The battery hatch opens upward by 90° and must stop there before its hinges bind. This piece is the stop on its left side; a second stop shares the load on the right.

Take x from the robot's centre plane, positive to the right, and y and z from the hinge axis, which runs along x. The closed hatch reaches back to y = −169.5. Its curved underside is given by the skin surface. The shell below has an opening whose left edge is at x = −180, and beyond that edge its ledge can take the stop's force from below.

Beside the opening, the battery's ears reach x = −166 and a spare pack starts at x = −192. Assume a hand pushing the open hatch with 30 N at its free edge. Sun and some spray reach the piece. Yearly need: 200.

A stop close to the hinge would see a large force, so I put it far out. At a mean radius of 121 the hand's 30 N gives 30 × 169.5 / 121 / 2 = 21 N on each stop.

The stay is a flat rib, 5 thick, from x = −171 to −176. That leaves 5 to the battery's ears and 4 to the opening's edge. Its foot is 130 long and is trimmed to the hatch's underside, less 0.08 for adhesive. From it a curved arm runs round the hinge axis between radii of 112 and 130, so it swings through the opening along its own path.

At the arm's end a hook reaches out to x = −189, 9 under the ledge and 3 short of the spare pack. Its face is the ledge's own inner surface turned back by 90°, so it meets the ledge flat.

I print it in ASA, which bonds to the hatch, lying flat with the hook upward. The layers then run along the arm.

The model, in OpenSCAD:

```openscad
// Left middle stay. Here y counts from the robot's middle and z from the glass under its wheels; the hinge axis lies at y = 1.5, z = 278.8.

$fn = 360;

DECK_TOP = 118;
SKIN = 2.5;  // wall of the formed covers
BOND = 1;  // foam tape under the centre cover
ROOF = [[235, 241], [150, 280], [0, 285]];  // heights
ROOF_ROUND = 200;
ROOF_R = 3800;
TAB_END = 4;
TAB_X = 97;
HATCH_SWING = 90;
HINGE_DROP = 4;
HINGE_NOSE = 2.5;

// the stay
inner = 171;
tip = 189;
radius = 130;
length = 160;
depth = 28;
web = 5;
end = 0.27 * radius;

// lean of the roof's two flanks
slope = atan2(ROOF[1].y - ROOF[0].y, ROOF[0].x - ROOF[1].x);
crest = atan2(ROOF[2].y - ROOF[1].y, ROOF[1].x - ROOF[2].x);

// hinge line, square to the crowned roof
crown = ROOF[2].y - ROOF_R;
tab_r = ROOF_R - TAB_X * tan(crest);
tilt = asin((TAB_END - HINGE_NOSE) / tab_r);
hinge_r = tab_r + BOND - HINGE_DROP;
hinge = [0, hinge_r * sin(tilt), crown + hinge_r * cos(tilt)];

function normal(lean) = [sin(lean), cos(lean)];

// The left half of the body under its crowned roof, around the stay.
module body_form(grow) {
    steps = 32;
    span = 6;
    floor_z = DECK_TOP - 20;
    centre = ROOF[1] - ROOF_ROUND / cos((slope - crest) / 2) * normal((slope + crest) / 2);
    section = concat(
        [[ROOF[0].x, floor_z], ROOF[0] + grow * normal(slope)],
        [for (i = [0 : steps])
            centre + (ROOF_ROUND + grow) * normal(slope + (crest - slope) * i / steps)],
        [ROOF[2] + grow * normal(crest), [0, floor_z]]
    );
    translate([0, 0, crown])
        rotate([90, 0, 90])
            rotate([0, 0, 90 - span / 2])
                rotate_extrude(angle = span, $fn = 3600)
                    polygon([for (p = section) [p.y - crown, -p.x]]);
}

// Side view about the hinge: a quadrant and the rib under the hatch.
module outline() {
    intersection() {
        difference() {
            circle(radius);
            circle(radius - 18);
        }
        translate([-2 * radius, -2 * radius])
            square([2 * radius + end, 2 * radius]);
    }
    translate([-length, -depth])
        offset(r = 4)
            translate([4, 4])
                square([length - 30 - 8, depth + 12 - 8]);
}

// A rib under the hatch with a quadrant about the hinge; its hook meets the shell's ledge before the hinge binds
module hatch_stay() {
    intersection() {
        difference() {
            translate(hinge)
                rotate([-tilt, 0, 0])
                    rotate([90, 0, 90])
                        translate([0, 0, -tip])
                            linear_extrude(tip - inner)
                                outline();
            // beside the web, only the hook stays
            difference() {
                translate([-tip - 1, -200, 100])
                    cube([tip - inner - web + 1, 260, 200]);
                translate(hinge)
                    rotate([HATCH_SWING, 0, 0])
                        translate(-hinge - [0, 0, 0.3])
                            body_form(-SKIN);
            }
        }
        body_form(BOND - 0.08);
    }
}

hatch_stay();
```
